In a vacuum capacitor, two sets of concentric cylinders overlap without touching. Needed here is the outermost cylinder of one set, 3,000 a year.

Its set's mounting plate gives the datum, z = 0 at the flat seat.

- Plate rim: 58.06 mm bore, 1.5 mm high, with a 0.75 mm corner at the seat. It locates this cylinder.
- Plate vents: two 4 mm holes through the seat, on a 50.8 mm circle.
- Next cylinder of the same set: 53.2 mm outside diameter, on the same seat, with a 0.75 mm outer foot corner. This part must centre it and join it electrically.
- Opposing cylinder: 55.6 mm outside diameter, with its free end at z = 3.5 and its own seat at z = 20. The two must overlap by 13 mm, with at least 0.9 mm between their faces.
- Voltage across that gap: 15 kV peak on test.
- Opposing plate's rim: 56.66 mm outside diameter, reaching from its seat to z = 18.5, at the same voltage.
- Joints must stand a 450 °C bake and add no gas to the vacuum.

An overlap of 13 mm starting at z = 3.5 sets the height at 16.5 mm, which leaves 3.5 mm to the opposite seat and 2 mm to the rim round it. Between the 58.06 mm bore of its own plate's rim and the opposing cylinder there is room for only a thin wall: 58 mm outside and 0.25 mm thick gives a gap of 0.95 mm, or 15.8 kV/mm on test.

Such a wall suits a cup drawn from oxygen-free copper sheet and ironed to size. The cup's bottom is useful too. Pushed up in the middle and then pierced, it becomes a flat foot and a return lip 1.8 mm high. The lip's 53.26 mm bore leaves 0.03 mm a side round the next cylinder, a gap that braze fills while the lip keeps the two concentric. The same gap at the plate's rim centres this one. Under the lip, the round corners of the two feet leave a ring-shaped room, which the plate's vents keep open to the vacuum.

The foot's corner at the rim is 0.75 mm, to match the seat. After trimming on a lathe, both edges of the free end are rounded to 0.1 mm, because a sharp edge there would concentrate the field.

The part in FreeCAD (millimetres):

```python
"""Cylinder 01."""

import math

import FreeCAD as App
import Part
from FreeCAD import Vector

CYLINDERS = 16
DRUM_D = 58
CYLINDER_H = 16.5
CYLINDER_T = 0.25
GAP = 0.95
PITCH = CYLINDER_T + GAP
FOOT_R = 0.75
LIP_H = 1.8
FREE_EDGE_R = 0.1  # against arcing
BRAZE_GAP = 0.03  # a side: 0.01 to 0.05, between diameters that are ironed or turned to within 0.02


def cylinder_r(n):
    return DRUM_D / 2 - (n - 1) * PITCH


def cylinder_outside(n):
    """Return lip, foot and wall; the smallest of each set has no lip."""
    r, inner = cylinder_r(n), cylinder_r(n + 2) + BRAZE_GAP
    lip = [(inner, LIP_H, 0), (inner, 0, FOOT_R)] if n + 2 <= CYLINDERS else [(inner, 0, 0)]
    return [*lip, (r, 0, FOOT_R), (r, CYLINDER_H, 0)]


def other_face(face, thickness):
    """The second face of an even wall that lies to the left of the first."""
    ways = [(Vector(*b[:2]) - Vector(*a[:2])).normalize() for a, b in zip(face, face[1:])]
    other = []
    for (r, z, corner), u, v in zip(face, [ways[0], *ways], [*ways, ways[-1]]):
        mitre = (u + v) * (thickness / (1 + u.dot(v)))
        other.append((r - mitre.y, z + mitre.x, corner and corner - math.copysign(thickness, u.cross(v).z)))
    return other


def wall_section(face, other):
    """Half section of the wall between two faces."""
    corners = [*face, *reversed(other)]
    points = [Vector(r, 0, z) for r, z, radius in corners]
    edges = []
    last = points[0]
    for i in range(1, len(points)):
        p, radius = points[i], corners[i][2]
        if radius:
            u = (p - points[i - 1]).normalize()
            v = (points[i + 1] - p).normalize()
            half = u.getAngle(v) / 2
            start = p - u * (radius * math.tan(half))
            middle = p + (v - u).normalize() * (radius / math.cos(half) - radius)
            end = p + v * (radius * math.tan(half))
            edges.append(Part.LineSegment(last, start).toShape())
            edges.append(Part.Arc(start, middle, end).toShape())
            last = end
        else:
            edges.append(Part.LineSegment(last, p).toShape())
            last = p
    edges.append(Part.LineSegment(last, points[0]).toShape())
    return Part.Face(Part.Wire(edges))


def sheet_section(face, thickness):
    return wall_section(face, other_face(face, thickness))


n = 1

cylinder = sheet_section(cylinder_outside(n), CYLINDER_T).revolve(Vector(0, 0, 0), Vector(0, 0, 1), 360)
free_edges = [
    e for e in cylinder.Edges
    if isinstance(e.Curve, Part.Circle) and e.CenterOfMass.z > CYLINDER_H - 0.01
]
cylinder = cylinder.makeFillet(FREE_EDGE_R, free_edges)

result = cylinder
Part.show(result)
```
